Cover over the lamp electronics at the foot of a robot's lamp column. Datum: the column's axis and the floor.

- Seat: a metal step at 426.5 high, out to radius 112; a foam gasket lies outside it, to radius 122.
- Column foot: a raised floor, 430 high and of radius 99, with round lobes of 32 mm at six lamps, on radius 88. The cover comes down over the column.
- Collar on top: six M3 screws at radius 107, each 7 degrees from a lamp, pass through into the step.
- Light ring below: neck radius 218.5, top at 309.5, to be lapped from outside.
- Inside: four radar sensors, to radius 206 and 350 high, which look out through the cover.
- Cleaning liquid arrives round the column and must run off.
- Strong UV-C from the lamps above.
- Staff push the robot by it, with up to 85 N.
- 400 a year.

Radar must see through it, so metal is out. I thermoform it from ABS, 2.5 mm as drawn down, which suits a wide shell at 400 a year. UV-C would make bare ABS brittle, so it gets 40 µm of two-pack polyurethane.

The side is part of a sphere of 226 mm radius, which is stiff enough to push on and leaves room for the sensors. Its rim ends 300 mm up and laps the light ring's neck by 9.5 mm.

The top is flat to radius 124, over seat and gasket, and screws down hard on the step. The gasket is squeezed only as far as that allows. Outside it the top falls by 4 degrees, so liquid from the column runs outward and over the side.

The opening follows the raised floor and its six lobes with 1 mm of play. That lets the cover pass the column and guides it to within 1 mm of centre. The six screws, with 0.2 mm of play all round in their 3.4 mm holes, then centre it.

The part in build123d (millimetres):

```python
"""Dome."""

import math
from build123d import *

PLATE = 5
WALL = 2.5  # thermoformed covers, as drawn down
CLEAR = {3: 3.4, 4: 4.5, 5: 5.5, 6: 6.6, 8: 9}  # clearance holes, ISO 273 medium
SLOT_TOP = 272
RING_Z = SLOT_TOP + PLATE
RING_TOP = 300
DOME_R, DOME_ROUND = 226, 5  # a sphere about the foot of the light ring
WELL_FLOOR_R = 99
WELL_SCALLOP_D = 32
WELL_FLOOR_ROUND = 8
WELL_PLAY = 1
DOME_SEAT_Z = 426.5
DOME_FLAT_R = 124
DOME_FALL = 4
DOME_TOP = DOME_SEAT_Z + WALL
COLLAR_TOP = 450
COLLAR_SCREW_R = 107
COLLAR_SCREW_TURN = 7
LAMPS, LAMP_R, LAMP_ANGLE = 6, 88, 15
LAMP_ANGLES = [LAMP_ANGLE + 360 / LAMPS * k for k in range(LAMPS)]


def tan(degrees):
    return math.tan(math.radians(degrees))


def polar(r, degrees):
    return r * math.cos(math.radians(degrees)), r * math.sin(math.radians(degrees))


def outline(corners):
    """A closed sketch through corners (x, y) or (x, y, radius)."""
    points = [Vector(c[:2]) for c in corners]
    arcs = []
    for corner, before, point, after in zip(corners, points[-1:] + points, points, points[1:] + points[:1]):
        back, on = (before - point).normalized(), (after - point).normalized()
        reach = sum(corner[2:]) / tan(back.get_angle(on) / 2)
        arcs.append((point + back * reach, -back, point + on * reach))
    edges = [Edge.make_tangent_arc(*arc) for arc in arcs if (arc[0] - arc[2]).length > 1e-6]
    edges += [Edge.make_line(a[2], b[0]) for a, b in zip(arcs, arcs[1:] + arcs[:1]) if (a[2] - b[0]).length > 1e-6]
    face = Face(Wire(edges))
    return Sketch([face if face.normal_at().Z > 0 else -face])


def inset(corners, by):
    """An open run of corners moved to its left; each radius keeps its centre."""
    points = [Vector(c[:2]) for c in corners]
    ways = [(b - a).normalized() for a, b in zip(points, points[1:])]
    moved = []
    for corner, point, before, after in zip(corners, points, ways[:1] + ways, ways + ways[-1:]):
        point += Vector(0, 0, 1).cross(before + after) * (by / (1 + before.dot(after)))
        moved.append((point.X, point.Y, *[r - by * math.copysign(1, before.cross(after).Z) for r in corner[2:]]))
    return moved


def holes(points, d):
    """A sketch of like holes."""
    with BuildSketch() as sketch:
        with Locations(*points):
            Circle(d / 2)
    return sketch.sketch


LAMP_POINTS = [polar(LAMP_R, a) for a in LAMP_ANGLES]
COLLAR_SCREWS = [polar(COLLAR_SCREW_R, a + COLLAR_SCREW_TURN) for a in LAMP_ANGLES]


def well_floor(by=0):
    """The raised floor at the column's foot, with a lobe at each lamp; by grows it."""
    with BuildSketch() as floor:
        Circle(WELL_FLOOR_R + by)
        add(holes(LAMP_POINTS, WELL_SCALLOP_D + 2 * by))
        corners = floor.vertices().filter_by(lambda v: abs(math.hypot(v.X, v.Y) - WELL_FLOOR_R - by) < 1e-3 and abs(v.Y) > 1e-3)
        fillet(corners, WELL_FLOOR_ROUND - by)
    return floor.sketch


def column_opening():
    """Lets the dome pass over the column, and guides it on to the raised floor; the screws centre it."""
    return well_floor(WELL_PLAY)


def dome_body(wall=0, past=0):
    top = [(DOME_R, DOME_TOP - (DOME_R - DOME_FLAT_R) * tan(DOME_FALL)), (DOME_FLAT_R, DOME_TOP), (0, DOME_TOP)]
    with BuildPart() as body:
        with BuildSketch(Plane.XZ) as section:
            with Locations((0, RING_Z)):
                Circle(DOME_R - wall)
            add(outline([(0, RING_TOP - past), (DOME_R, RING_TOP - past), *inset(top, wall)]), mode=Mode.INTERSECT)
            fillet(section.vertices().filter_by(lambda v: v.Y > RING_TOP + 1).sort_by(Axis.X)[-1], DOME_ROUND - wall)
        revolve(axis=Axis.Z)
    return body.part


with BuildPart() as dome:
    add(dome_body())
    add(dome_body(WALL, 1), mode=Mode.SUBTRACT)
    extrude(column_opening(), COLLAR_TOP, mode=Mode.SUBTRACT)
    extrude(holes(COLLAR_SCREWS, CLEAR[3]), COLLAR_TOP, mode=Mode.SUBTRACT)

result = dome.part
```
